Two small limit switches sit on a 4 mm steel plate inside the drive housing of an arm brace. Each is swung to its trip point and tightened from the plate's far side, without anyone holding a nut.

- The part lies on top of the switch and takes both its screws.
- Switch: 12.8 × 6.5 × 5.8 mm thick. Its two holes are 6.5 mm apart, in line, 1.5 mm from one long edge.
- Screws: M2 × 12, with a 0.3 mm washer under the head, then the 4 mm plate, then the switch.
- It must not turn while the screws are tightened.
- Load: only the screws' clamping force.
- 6,000 a year, dry, indoors.

One plate with both threads can't spin, because each screw keeps it from turning about the other. That replaces two loose nuts which would need holding.

The screw sets the thickness. Washer, plate and switch use 0.3 + 4 + 5.8 = 10.1 mm of its 12, so a 1.5 mm sheet is filled with thread and the tip stands out 0.4 mm. That gives nearly four turns of M2, enough to clamp a plastic switch.

The outline is 12 × 5 mm with 1 mm corners: just inside the switch's length, and with 1.5 mm of steel beside each hole. At 6,000 a year a flat piece this simple is laser-cut from DC01 without a stamping die. It is then tapped in a jig and zinc-plated.

The part in CadQuery (millimetres):

```python
"""Nut plate. Takes both screws of an end switch, so that the switch can be set and tightened from the arm's side."""

import cadquery as cq

SWITCH_PITCH = 6.5
NUT_PLATE_L, NUT_PLATE_W, NUT_PLATE_T = 12, 5, 1.5

plate = (
    cq.Workplane("XY")
    .box(NUT_PLATE_L, NUT_PLATE_W, NUT_PLATE_T, centered=(True, True, False))
    .edges("|Z")
    .fillet(1)
    .faces(">Z")
    .workplane(origin=(0, 0, NUT_PLATE_T))
    .pushPoints([(-SWITCH_PITCH / 2, 0), (SWITCH_PITCH / 2, 0)])
    .hole(2)
)

result = plate
```
